- Job: carries a frame's valve terminal across two parallel rails.
- Datum: midway between the rails, x along them. Rail axes lie at y ±195; their flat tops have holes for M8 screws every 30, usable at x ±75.
- The terminal weighs 4 kg and is 125 long in x, from −65 to 60. It is screwed from below with M6 at x −35 and 40, at y −150, −105, −70 and 120.
- Hoses leave on the +x side and run beneath.
- M8 washers are 16.6 across.
- In an emergency stop it sees 45 m/s².
- Room: 220 along the rails, 450 across.
- 150 a year.

The terminal needs only a flat seat with holes, so I laser cut a plate from 6061-T6. At 150 a year there is no tool to pay for, and a new terminal needs only a new drawing.

Four 9 mm holes at (±75, ±195) take the M8 screws. The plate is 186 x 436, which leaves 18 beyond the holes along the rails and 23 across, so the washers sit fully on metal. Eight holes of 6.6 match the terminal.

For thickness I take the whole load at mid-span, with no help from the terminal's own stiffness: 4 × 45 = 180 N on a span of 390, or 17.6 N m. With two screw holes taken off the width, a 3 mm plate has 173 × 3² / 6 = 259 mm³, so it sees 68 MPa. The alloy yields at about 240, and 3 mm is enough. Each further millimetre would add 0.22 kg. It would take no room from the hoses, since the plate lies on top of the rails and they run beneath it.

CAD program (CadQuery, mm):

```python
"""Valve plate."""

import cadquery as cq

CLEAR = {3: 3.4, 4: 4.5, 5: 5.5, 6: 6.6, 8: 9, 10: 11}
STEP = 30
RAIL_Y = 195
VALVE_PLATE_X, VALVE_PLATE_L, VALVE_PLATE_W, VALVE_PLATE_T = 1455, 186, 436, 3
VALVE_PLATE_HOLES = [(x, y) for x in (-2.5 * STEP, 2.5 * STEP) for y in (-RAIL_Y, RAIL_Y)]
TERMINAL_X = 1400
MANIFOLD_SCREWS, NODE_SCREWS = [(x, y) for x in (20, 95) for y in (-70, 120)], [(x, y) for x in (20, 95) for y in (-150, -105)]
TERMINAL_SCREWS = MANIFOLD_SCREWS + NODE_SCREWS


result = (
    cq.Workplane("XY")
    .rect(VALVE_PLATE_L, VALVE_PLATE_W)
    .extrude(VALVE_PLATE_T)
    .edges("|Z")
    .fillet(5)
    .faces(">Z")
    .workplane(origin=(0, 0, VALVE_PLATE_T))
    .pushPoints(VALVE_PLATE_HOLES)
    .hole(CLEAR[8])
    .faces(">Z")
    .workplane(origin=(0, 0, VALVE_PLATE_T))
    .pushPoints([(x + TERMINAL_X - VALVE_PLATE_X, y) for x, y in TERMINAL_SCREWS])
    .hole(CLEAR[6])
)
```
